- Spreads the light of white LEDs into two headlamps joined by a thin line across a drone's nose.
- Datum: x from the centreline, y aft, z up; mm.
- Lower shell: level rim at z 29.5. Two pegs stand behind the bar at x ±9.2 to ±10.8, front faces at y -55.
- Nose outline at z 29.5, one half, corners with radii: (0, -60.6) r28, (12.5, -57.6) r18, (21.8, -48.4) r17, (24.7, -36) r30. The sides lean in by 2°.
- Upper shell: 1.1 thick. Its lamp openings run from about x ±12 to ±21; their sloping tops pass z 33.6 at x 12.6 and z 35.3 at x 23.4. Between them a slot reaches z 30.7.
- The LEDs sit on a board at y -47.
- The shells close on it from above and below. 200,000 a year.

The LEDs are points, and the lamps should glow evenly, so I choose milky PC, injection moulded in one piece.

The outside continues the nose's surface. It fills the openings with 0.15 mm of gap, which leaves a line about 1 mm high between the lamps. The lamp faces are a little over 2 mm thick.

The two shells can hold the bar without glue or screws. I run a low band behind the upper shell's wall, from z 29.5 to 32.0 and back to y -45.6. The bar stands on the lower rim, and the band cannot pass out through the openings. The band also ties the two lamps together, which the thin visible line could hardly do alone.

The back is open upward and widens by 1°, so the whole bar leaves a plain two-part mould. The gate sits at one end of the band, out of sight.

The part in FreeCAD (millimetres):

```python
"""Light bar."""

import math
import FreeCAD as App
import Part
from FreeCAD import Vector

SKIN = 1.1
DRAFT, SHUT_DRAFT = 1.0, 3.0
RIM_Z = 29.5
HULL_DRAFT = 2.0
NOSE_PLAN = [(0, -60.6, 28), (12.5, -57.6, 18), (21.8, -48.4, 17), (24.7, -36, 30), (23.8, -22, 40), (21.4, -11.6, 1.6), (18.3, -10.2, 0.4)]
TAIL_PLAN = [(18.2, 27, 60), (17, 52, 2.4), (0, 53.4, 80)]
BAR_Z = 30.7  # top of the thin middle of the light bar
LAMP_PLAN, LAMP_Z = [(11, -54.4, 0), (12.6, -60, 0), (23.4, -49, 0), (18.4, -46.2, 0)], (33.6, 35.3)  # a headlamp; its top at the inner and the outer end
LENS_BACK_Y, LENS_BACK_Z = -45.6, 32.0


def slope(degrees):
    return math.tan(math.radians(degrees))


def flipped(corners):
    """The same outline on the other side of x = 0."""
    return [(-c[0], *c[1:]) for c in reversed(corners)]


def both(half):
    """A whole outline from its half on +x."""
    return half + [c for c in flipped(half) if c[0]]


def outline(corners, inset=0.0, z=0.0):
    """A closed outline through corners (x, y, radius), moved inward by inset."""
    points = [Vector(c[0], c[1], z) for c in corners]
    if sum(a.cross(b).z for a, b in zip(points, points[1:] + points[:1])) < 0:
        return outline(corners[::-1], inset, z)
    runs = []
    for k, corner in enumerate(corners):
        u, v = (points[k] - points[k - 1]).normalize(), (points[(k + 1) % len(points)] - points[k]).normalize()
        turn = math.atan2(u.cross(v).z, u.dot(v))
        inward = Vector(0, 0, 1).cross(u + v).normalize()
        at = points[k] + inward * (inset / math.cos(turn / 2))
        if len(corner) < 3 or not corner[2]:
            runs.append([at])
            continue
        radius = max(corner[2] - math.copysign(1, turn) * inset, 0.2)
        reach, bulge = radius * abs(math.tan(turn / 2)), math.copysign(radius / math.cos(turn / 2) - radius, turn)
        runs.append([at - u * reach, at + inward * bulge, at + v * reach])
    edges = []
    for run, following in zip(runs, runs[1:] + runs[:1]):
        if len(run) > 1:
            edges.append(Part.Arc(*run).toShape())
        edges.append(Part.LineSegment(run[-1], following[0]).toShape())
    return Part.Wire(edges)


def prism(corners, z0, z1, inset=0.0, draft=DRAFT):
    """The outline at z0, drawn to z1 and narrowing by the draft on its way."""
    if not draft:
        return Part.Face(outline(corners, inset, z0)).extrude(Vector(0, 0, z1 - z0))
    return Part.makeLoft([outline(corners, inset, z0), outline(corners, inset + abs(z1 - z0) * slope(draft), z1)], True, True)


def slab(x0, x1, y0, y1, z0, z1):
    return Part.makeBox(x1 - x0, y1 - y0, z1 - z0, Vector(x0, y0, z0))


def across(corners, start, end):
    """An outline drawn on the XZ plane and pushed from start to end along -y."""
    return prism(corners, start, end, draft=0).rotated(Vector(0, 0, 0), Vector(1, 0, 0), 90)


def pair(shape):
    """A feature and its mirror image on the other flank."""
    return [shape, shape.mirror(Vector(0, 0, 0), Vector(1, 0, 0))]


def hull(inset, z0, z1):
    """The fuselage's sides between two heights, moved inward by inset."""
    return prism(both(NOSE_PLAN + TAIL_PLAN), z0, z1, inset + (z0 - RIM_Z) * slope(HULL_DRAFT), HULL_DRAFT)


def lamp_opening(gap=0.0):
    """The notch in the nose that the light bar fills."""
    inner, outer = LAMP_PLAN[1], LAMP_PLAN[2]
    rise = (LAMP_Z[1] - LAMP_Z[0]) / (outer[0] - inner[0])
    top = [(inner[0] - 3, RIM_Z - 2), (outer[0] + 3, RIM_Z - 2), (outer[0] + 3, LAMP_Z[1] + 3 * rise - gap), (inner[0] - 3, LAMP_Z[0] - 3 * rise - gap)]
    lamps = pair(prism(LAMP_PLAN, RIM_Z - 1, 38, gap, SHUT_DRAFT).common(across(top, 40, 70)))
    middle = slab(-inner[0], inner[0], -63, -55, RIM_Z - 1, BAR_Z - gap)
    return middle.multiFuse(lamps).removeSplitter()


bar = hull(0, RIM_Z, 37).common(lamp_opening(0.15))
bar = bar.fuse(hull(SKIN + 0.15, RIM_Z, LENS_BACK_Z).common(slab(-30, 30, -70, LENS_BACK_Y, 20, 40))).removeSplitter()
bar = bar.cut(prism(both(NOSE_PLAN[:4] + [(*NOSE_PLAN[4][:2], 0)]), RIM_Z - 1, 38, SKIN + 1.3, -DRAFT)).removeSplitter()

result = bar
Part.show(result)
```
